We need the first gear of a servo's train, fixed for good on the motor's shaft. The shaft is 1.5 mm with a knurled end of 1.55 mm. Measured from the motor's face, the knurl runs from z = 1.7 to the shaft's end at z = 4.0.

It drives a steel wheel at 4.9:1 on 8.85 mm centres: module 0.3, 49 teeth, 20°, profile shift -0.45, face from z = 2.4 to 3.6. Allow about 0.06 mm of backlash, because the axes stand in moulded seats; the wheel's teeth are already thinned by 0.045 mm of it.

The room round it is 4.6 mm across, between the motor's boss at z = 1.2 and a roof at z = 4.5. It turns at up to 13,800 rpm and carries 17.8 mN·m at stall, in grease. Yearly need: 60,000.

49 / 4.9 gives 10 teeth. Without shift, so few would be undercut; they need at least (17 - 10) / 17 = 0.41. I take +0.45, which cancels the wheel's -0.45 and keeps the centres at 8.85 mm. The tips come to 3.87 mm, inside the room.

The tooth force is only 17.8 / 1.5 = 12 N, or 33 MPa over the 1.2 mm face before the form factor, so brass C360 is strong enough. It turns and hobs quickly, and the knurl can bite into it.

The hole is drilled 1.45 mm, 0.1 mm under the knurl, so that it grips in the widest hole too. That leaves about 0.5 mm of brass under the tooth roots. The pinion is 2.3 mm long, the full length of the knurl, and ends flush with the shaft, so the press stops where the ram meets the shaft's end. Small countersinks at both ends start it straight.

The part in build123d (millimetres):

```python
"""Motor pinion. Its end toward the motor lies at z = 0 here, which is 1.7 mm from the motor's face."""

import math
from collections import namedtuple
from build123d import *

Gear = namedtuple("Gear", "module teeth shift backlash")  # the teeth are thinned by the backlash, which takes up the scatter of the moulded seats
MOTOR_PINION = Gear(0.3, 10, 0.45, 0.015)
PRESSURE_ANGLE = 20


def tip_d(gear):
    return gear.module * (gear.teeth + 2 + 2 * gear.shift)


def root_d(gear):
    return gear.module * (gear.teeth - 2.5 + 2 * gear.shift)


MOTOR_SHAFT_D = 1.5
MOTOR_PINION_W = 2.3
MOTOR_PINION_BORE = 1.45  # drilled under the shaft's size, so that the knurl bites in the widest hole too
BORE_EDGE = 0.2
UP = (Align.CENTER, Align.CENTER, Align.MIN)
DOWN = (Align.CENTER, Align.CENTER, Align.MAX)


def polar(radius, angle):
    return radius * math.cos(angle), radius * math.sin(angle)


def half_tooth(gear, radius):
    """Half the angle that an involute tooth spans at this radius."""
    pressure = math.radians(PRESSURE_ANGLE)
    pitch_r = gear.module * gear.teeth / 2
    thickness = gear.module * (math.pi / 2 + 2 * gear.shift * math.tan(pressure)) - gear.backlash
    roll = math.acos(min(1, pitch_r * math.cos(pressure) / radius))
    return thickness / (2 * pitch_r) + math.tan(pressure) - pressure - math.tan(roll) + roll


def gear_outline(gear):
    """Involute teeth with rounded roots; one tooth points along +x."""
    tip, root, pitch = tip_d(gear) / 2, root_d(gear) / 2, 2 * math.pi / gear.teeth
    start = root + 0.25 * gear.module
    flank = [(r, half_tooth(gear, r)) for r in (start, (start + tip) / 2, tip)]
    with BuildSketch() as outline:
        with BuildLine():
            for k in range(gear.teeth):
                rising = [polar(r, k * pitch - half) for r, half in flank]
                falling = [polar(r, k * pitch + half) for r, half in flank]
                ThreePointArc(*rising)
                ThreePointArc(rising[-1], polar(tip, k * pitch), falling[-1])
                ThreePointArc(*falling[::-1])
                ThreePointArc(falling[0], polar(root, (k + 0.5) * pitch), polar(start, (k + 1) * pitch - flank[0][1]))
        make_face()
    return outline.sketch


def mouths(d, bottom, top):
    """A countersink of this diameter in each face of the pinion."""
    with BuildPart() as cones:
        with Locations((0, 0, bottom)):
            Cone(d / 2, d / 2 - 0.5, 0.5, align=UP)
        with Locations((0, 0, top)):
            Cone(d / 2 - 0.5, d / 2, 0.5, align=DOWN)
    return cones.part


with BuildPart() as part:
    extrude(gear_outline(MOTOR_PINION), amount=MOTOR_PINION_W)
    Hole(MOTOR_PINION_BORE / 2)
    add(mouths(MOTOR_SHAFT_D + 2 * BORE_EDGE, 0, MOTOR_PINION_W), mode=Mode.SUBTRACT)

result = part.part
```
